Inside a motor's swivelling connector, a bundle of leads about 8.2 mm across comes down a hollow zinc neck. It twists as the neck turns, up to 330 degrees, and must not rub on the metal or its lower edge.
- Datum: the neck's lower end face, which is 13.2 mm across. The bore is 10.6 mm there and widens evenly to 10.9 at 10.4 mm up.
- The bore's wall is unbroken for about 11 mm. Above that a ramp opens on one side.
- The part is fitted first. The neck then goes down through a hole of 14.08 mm, and a wire ring is slipped over its end.
- It must stay in by itself, at about 110 °C.
- 20,000 a year.

A soft sleeve between leads and metal is enough. Silicone stands the heat, and moulding gives the flange and the flared mouth in one shot.

The sleeve is 10.9 mm outside. That is 0.3 mm tight at the neck's end and eases to nothing at the top, so it pushes in easily and grips where it enters. A bore of 9 mm leaves 0.4 mm round the bundle at the top. At the neck's end the squeeze closes the bore to about 8.6 mm, since rubber keeps its volume. That still leaves about 0.2 mm all round, so the leads can shift as they twist.

It is 10.4 mm long and ends just below the ramp. A small bevel at the top edge helps it in.

The flange, 1 mm thick, covers the neck's lower edge and stops the bush from travelling up. At 12.6 mm across it stays inside the end face, clear of the hole and the wire ring. Its mouth flares from 9 to 10 mm where the leads bend away.

The part in FreeCAD (millimetres):

```python
"""Lead bush."""

import FreeCAD as App
import Part
from FreeCAD import Vector

NECK_BORE = 11
BUSH_BORE, BUSH_L, BUSH_FLANGE = 9, 10.4, (12.6, 1)  # keeps the twisting leads off the neck


def half_section(points):
    """The section of a round piece from (diameter, z) points."""
    corners = [Vector(d / 2, 0, z) for d, z in points]
    return Part.Face(Part.makePolygon(corners + corners[:1]))


(flange, thick), outer = BUSH_FLANGE, NECK_BORE - 0.1
section = half_section([
    (BUSH_BORE, 0),
    (BUSH_BORE + thick, -thick),
    (flange, -thick),
    (flange, 0),
    (outer, 0),
    (outer, BUSH_L - 0.3),
    (outer - 0.4, BUSH_L),
    (BUSH_BORE, BUSH_L),
])
bush = section.revolve(Vector(0, 0, 0), Vector(0, 0, 1), 360)

result = bush
Part.show(result)
```
